- Middle upright of a sideboard: cupboard on its left, open bay on its right. 200 needed a year.
- Datum: mid-thickness, finished front edge (y 0, the outer face of a 1 mm strip), lower edge (z 0).
- Floor at z 0 and top at z 684: each has 8 mm dowels, 18 long, at y 37, 403 and bolts for 15 mm cams, 34 in, at y 101, 339.
- Back at y 422: the same fittings, dowels at z 37, 647, bolts at z 101, 583.
- Right face: a fixed shelf centred at z 333, with dowels 12 proud at y 37, 403 and 11 mm wood-thread bolts at y 101, 339.
- Left face: 3 mm hinge plates, 3.5 × 16 screws at y 37, z 68, 100, 566, 598. Shelf pins 4.9 × 8 at y 37 and 357, seven heights, 32 apart, around z 321.5.
- Cams must be reached from the cupboard, out of sight.
- Carries 750 N down, and 140 N forward or back per hinge.

Both faces are drilled here, so holes from opposite sides must miss each other. In 18 mm board, a 12 mm dowel hole and a 9 mm pin hole overlap in depth by 3 mm. At y 37 their centres are 11.5 mm apart in height, which leaves 5 mm of board between them.

The panel is melamine-faced MDF, 421 × 684 mm, cut 1 mm short at the front for its strip. The left face has most of the work: six cam bores 15 × 13.5, two rows of seven 5 mm pin holes and four hinge pilots, 2.5 × 14.6. The right face has only two dowel holes and two bolt pilots, all hidden by the shelf. The router drills one face, then the panel is turned over.

Top, bottom and rear edges each get four 8 mm holes on a horizontal borer, 20 deep for dowels and 34 for bolts.

The model, in FreeCAD:

```python
"""Divider, without its front strip.

Heights below run from the room's floor, 48 under the brief's z 0. The result is then moved
to have its origin in the middle of the bare board, at y 211.5, z 342 in the brief.
"""

import FreeCAD as App
import Part
from FreeCAD import Vector

DEPTH, HEIGHT = 460, 750
BOARD = 18
BAND = 1
FOOT_H = 30
BUMPER_H = 2
CASE_D = DEPTH - BOARD - BUMPER_H
FLOOR, CEILING = FOOT_H + BOARD, HEIGHT - BOARD
MID_Z = (FOOT_H + CEILING) / 2
BACK_Y = CASE_D - BOARD  # the inset back stiffens the carcass and is the counterweight to the open doors
SHELF_Z = MID_Z - BOARD / 2  # every compartment takes upright A4 lever-arch files, 320 high
REVEAL = 2
DOOR_H = CEILING - FOOT_H - 2 * REVEAL
ROW_D, ROW_PITCH, ROW_FRONT, ROW_DEPTH, ROW_HOLES = 5, 32, 37, 9, 7
ROW_YS = (ROW_FRONT, ROW_FRONT + 10 * ROW_PITCH)
CAM_D = 15
CAM_DEPTH = 13.5
CAM_EDGE = 34
PIN_HOLE = 8
PIN_PILOT = 3
PIN_PILOT_DEPTH = 12
DOWEL_HOLE = 8
DOWEL_IN_FACE = 12
DOWEL_IN_EDGE = 20
DOWEL_TO_CAM = 2 * ROW_PITCH
HINGE_IN = 100
SCREW_PILOT = 2.5
SCREW_PILOT_DEPTH = 14.6

SIZE_Y, SIZE_Z = BACK_Y - BAND, CEILING - FLOOR
CENTRE = Vector(0, (BAND + BACK_Y) / 2, (FLOOR + CEILING) / 2)


def pair(middle, offset):
    return [middle - offset, middle + offset]


def holes(points, normal, diameter, depth):
    return [Part.makeCylinder(diameter / 2, depth, p, normal * -1) for p in points]


# Cam pins and dowels: along the depth for the shelf, top and bottom, along the height for the back
DOWEL_YS = pair(CASE_D / 2, CASE_D / 2 - ROW_FRONT)
PIN_YS = pair(CASE_D / 2, CASE_D / 2 - ROW_FRONT - DOWEL_TO_CAM)
DOWEL_ZS = pair(CENTRE.z, SIZE_Z / 2 - ROW_FRONT)
PIN_ZS = pair(CENTRE.z, SIZE_Z / 2 - ROW_FRONT - DOWEL_TO_CAM)

# Normals of the board's faces and edges, pointing out
RIGHT_FACE = Vector(1, 0, 0)
LEFT_FACE = Vector(-1, 0, 0)
BACK_EDGE = Vector(0, 1, 0)
TOP_EDGE = Vector(0, 0, 1)
BOTTOM_EDGE = Vector(0, 0, -1)

CAMS = [Vector(-BOARD / 2, BACK_Y - CAM_EDGE, z) for z in PIN_ZS]
CAMS += [Vector(-BOARD / 2, y, z) for z in (FLOOR + CAM_EDGE, CEILING - CAM_EDGE) for y in PIN_YS]
SHELF_ROWS = [
    Vector(-BOARD / 2, y, SHELF_Z - ROW_D / 2 + (k - ROW_HOLES // 2) * ROW_PITCH)
    for y in ROW_YS
    for k in range(ROW_HOLES)
]
PLATE_PILOTS = [
    Vector(-BOARD / 2, ROW_FRONT, z)
    for hinge_z in pair(MID_Z, DOOR_H / 2 - HINGE_IN)
    for z in pair(hinge_z, ROW_PITCH / 2)
]

divider = Part.makeBox(BOARD, SIZE_Y, SIZE_Z, Vector(-BOARD / 2, BAND, FLOOR))

# Open shelf
drilled = holes([Vector(BOARD / 2, y, MID_Z) for y in PIN_YS], RIGHT_FACE, PIN_PILOT, PIN_PILOT_DEPTH)
drilled += holes([Vector(BOARD / 2, y, MID_Z) for y in DOWEL_YS], RIGHT_FACE, DOWEL_HOLE, DOWEL_IN_FACE)

# Cams, with their pins and the dowels in the edges
drilled += holes(CAMS, LEFT_FACE, CAM_D, CAM_DEPTH)
drilled += holes([Vector(0, BACK_Y, z) for z in PIN_ZS], BACK_EDGE, PIN_HOLE, CAM_EDGE)
drilled += holes([Vector(0, BACK_Y, z) for z in DOWEL_ZS], BACK_EDGE, DOWEL_HOLE, DOWEL_IN_EDGE)
for normal, z in ((BOTTOM_EDGE, FLOOR), (TOP_EDGE, CEILING)):
    drilled += holes([Vector(0, y, z) for y in PIN_YS], normal, PIN_HOLE, CAM_EDGE)
    drilled += holes([Vector(0, y, z) for y in DOWEL_YS], normal, DOWEL_HOLE, DOWEL_IN_EDGE)

# Shelf rows and hinge plates
drilled += holes(SHELF_ROWS, LEFT_FACE, ROW_D, ROW_DEPTH)
drilled += holes(PLATE_PILOTS, LEFT_FACE, SCREW_PILOT, SCREW_PILOT_DEPTH)

for hole in drilled:
    divider = divider.cut(hole)

result = divider.translated(CENTRE * -1)
Part.show(result)
```
